The closed end of a sand-filled resistor body needs a layer between its end plate and the sand. The room there is 45 × 96 mm with 0.5 mm corners; the plate leaves a 0.3 mm gap all round, through which fine sand would escape. Ledges 1.2 mm high project from the two long walls over their middle 50 mm, right behind the plate. The layer's other face must carry two upright 33 mm ceramic tubes, and about 30 N of contents, while the body is filled. Live metal sits 4.3 mm short of the tubes' ends and must be at least 5 mm from the plate. The end may reach 350 °C, and our ovens stop at 200 °C. Annual volume is 20,000.

The layer has to fill corners, close a 0.3 mm gap and bear 350 °C, so I pour it: refractory cement, dosed by weight on to the plate with the body standing on that end. It is shaken level and sets hard before the tubes go in, which gives them a flat floor at a known height.

I make it 8 mm deep. The tubes' own 4.3 mm would leave live metal too near the plate; with the cement the distance is 12.3 mm. The depth also buries the 1.2 mm ledges under almost 7 mm, so they key the slab in the body and it doesn't hang on the plate alone.

The 30 N averages under 0.01 MPa over 45 × 96 mm and stays under 0.1 MPa at the tubes' ends, so strength doesn't set the depth. The outline is simply the room's, less the two ledges, and it needs no mould.

The part in CadQuery (millimetres):

```python
"""Blind seal. The origin is the middle of the body's room; z points from the end plate to the sand, and the plate's inner face is at z = -183.79."""

import cadquery as cq

WIDTH = 50
HEIGHT = 107
WALL, EDGE_R = 2.5, 0.5
GROOVE_DEPTH = 6
STAKE_OUT, STAKE_LONG, STAKE_W = 1.2, 1.2, 50  # the ledge on each long wall, right behind the plate: it stands out 1.2 there and slopes back to the wall within 1.2
ROOM_W, ROOM_H = WIDTH - 2 * WALL, HEIGHT - GROOVE_DEPTH - 2 * WALL
PLATE_X = 185
PLATE_T = 1.21
BLIND_SEAL_T = 8
SEAL_X = PLATE_X - PLATE_T
SAND_FROM = BLIND_SEAL_T - SEAL_X


def seats():
    seat = (
        cq.Workplane("XZ")
        .moveTo(ROOM_W / 2, start)
        .lineTo(ROOM_W / 2, start + STAKE_LONG)
        .lineTo(ROOM_W / 2 - STAKE_OUT, start)
        .close()
        .extrude(STAKE_W / 2, both=True)
    )
    return seat.mirror("YZ", union=True)


start = -SEAL_X
end = SAND_FROM

room = (
    cq.Workplane("XY", origin=(0, 0, start))
    .rect(ROOM_W, ROOM_H)
    .extrude(end - start)
    .edges("|Z")
    .fillet(EDGE_R)
    .cut(seats())
)

result = room
```
